On each side of a mobile robot a wheel carrier swings on one 20 mm cross shaft. The shaft is fitted from below, into an open slot in each chassis wall. This part keeps it there. Dimensions run from the shaft's axis.

- Wall: 3 mm steel, with a slot 20.3 mm wide that opens downward. The wall's lower edge is 55 mm below the axis.
- The wall holds two M6 nuts: one 28 mm rearward and 42 mm down, one 56 mm rearward and 10 mm down.
- The carrier's bush ends in a flange 30 mm across, which rubs against this part at small swings of 4.5 degrees. Side thrust is about 250 N.
- The flange's face is 3 mm outside the wall.
- When the robot is lifted, the running gear pulls the shaft down with about 300 N.
- No paint or rust on the rubbing face; floors are wet at times.
- 600 a year, for left and right.

The slot leaves the bush's flange without a whole face to run on, so the plate has two jobs: to close the slot and to be the thrust face. The 3 mm between wall and flange sets its thickness.

A bare, smooth face that doesn't rust points to cold-rolled 304 sheet, laser cut and tumbled. The 250 N of thrust spreads over the ring between the 20.3 mm hole and the 30 mm flange, 383 mm², at 0.65 MPa.

A closed hole goes over the shaft's end and holds it in every direction. 300 N on 20 x 3 mm of hole wall is only 5 MPa. The two M6 holes are 6.6 mm, to take up the scatter between shaft and nuts.

The outline is a polygon drawn round the three holes, with corners of 8 mm. Its lowest edge lies 52 mm below the axis, inside the wall. Being flat, the same piece serves both sides.

The part in build123d (millimetres):

```python
"""Pivot plate. Flat, about the shaft. It is also the thrust face of the inner bush."""

from build123d import *

HIGH = (Align.CENTER, Align.CENTER, Align.MAX)
CLEAR = {3: 3.4, 4: 4.5, 5: 5.5, 6: 6.6, 8: 9}
PIVOT_D = 20
PIVOT_SLOT, PIVOT_BOLTS = PIVOT_D + 0.3, [(28, -42), (56, -10)]  # the shaft lies in a slot of each wall, and a plate keeps it there
THRUST_T = 3


def holes(places, d, plane=Plane.XY, depth=None):
    """Round holes square to a plane: right through, or depth deep from it."""
    with Locations(*[plane.location * Pos(place) for place in places]):
        Cylinder(d / 2, depth or 4000, align=HIGH if depth else Align.CENTER, mode=Mode.SUBTRACT)


(x0, z0), (x1, z1) = PIVOT_BOLTS
with BuildPart() as plate:
    with BuildSketch() as outline:
        Polygon((-20, 20), (-20, -20), (x0 - 6, z0 - 10), (x0 + 10, z0 - 10), (x1 + 11, z1 - 10), (x1 + 11, z1 + 10), (20, 20), align=None)
        fillet(outline.vertices(), 8)
    extrude(amount=THRUST_T)
    holes([(0, 0)], PIVOT_SLOT)
    holes(PIVOT_BOLTS, CLEAR[6])

result = plate.part
```
